A worm gearmotor drives a lead screw that lies above a flat aluminium plate. The part holds the motor to the plate.

- Datum: the plate's top, under the motor's shaft, in the plane of the motor's face. The shaft runs 30 mm above the plate and points to the rear.
- Motor face: a pilot 20 mm across and 2 high, and four M5 threads, 44 mm apart across and 32 in height, centred on the shaft. The motor weighs 1 kg, its centre 26 mm in front of its face.
- The plate has M5 nuts at x ±22, 21 mm behind the datum. Openings in it begin at x ±41.
- A coupling, 25 mm across, starts 9 mm behind the motor's face. The next beam leaves 45 mm behind the face.
- Loads: 3.5 N m about the shaft, and bumps of 3 g. A bearing elsewhere takes the screw's thrust.
- 1,000 a year.

With no thrust to hold, a plain angle is enough. It is laser-cut from 3 mm aluminium 5052 and bent once, with a 3 mm inside radius.

The upright stands behind the motor's face and is 55 mm high. A 20.2 mm hole takes the pilot and centres the shaft, so the four 5.5 mm screw holes need not. The foot runs 32 mm to the rear, under the coupling, and stops short of the beam. Its two 5.5 mm holes meet the plate's nuts. At 64 mm wide, the foot lies wholly on the solid part of the plate.

The motor's 3.5 N m becomes a pair of forces on the foot's screws, 44 mm apart: 80 N each. In a 3 g bump the motor's weight bends the upright's root with 30 N × 26 mm. On a section of 64 x 3 mm that is 8 MPa, so it needs no gussets.

CAD program (OpenSCAD, mm):

```openscad
// Lift motor bracket. An angle whose upright's front lies at y = 0.

$fn = 96;
eps = 0.01;

CLEAR = 5.5;  // clearance holes for M5 screws
SHEET_T = 3;
BEND_R = 3;
PIVOT_H = 33;
LIFT_MOTOR_Y = -83;
LIFT_MOTOR_SCREWS = [44, 32];
LIFT_BRACKET_W = 64;
LIFT_BRACKET_SCREWS = [[-22, -62], [22, -62]];

shaft_z = PIVOT_H - SHEET_T;
upright_h = shaft_z + 25;
foot_l = 32;

function arc(c, r, a0, a1, n = $fn / 4) =
    [for (i = [0:n]) let (a = a0 + (a1 - a0) * i / n) c + r * [cos(a), sin(a)]];

// The section of the bent sheet: t is its thickness, and r is the inside radius of its bend.
module strip(l, h, t, r) {
    c = [r + t, r + t];
    polygon(concat(
        [[0, h]],
        arc(c, r + t, 180, 270),
        [[l, 0], [l, t]],
        arc(c, r, 270, 180),
        [[t, h]]
    ));
}

module holes(points, d, z0, z1) {
    for (q = points)
        translate([q[0], q[1], z0 - eps])
            cylinder(d = d, h = z1 - z0 + 2 * eps);
}

difference() {
    rotate([90, 0, 90])
        linear_extrude(LIFT_BRACKET_W, center = true)
            strip(foot_l, upright_h, SHEET_T, BEND_R);

    holes([for (q = LIFT_BRACKET_SCREWS) [q[0], q[1] - LIFT_MOTOR_Y]], CLEAR, 0, SHEET_T);

    translate([0, SHEET_T, shaft_z])
        rotate([90, 0, 0]) {
            holes([[0, 0]], 2 * 10.1, 0, SHEET_T);  // the gearbox's pilot
            holes([for (x = [-1, 1], y = [-1, 1])
                [x * LIFT_MOTOR_SCREWS[0] / 2, y * LIFT_MOTOR_SCREWS[1] / 2]], CLEAR, 0, SHEET_T);
        }
}
```
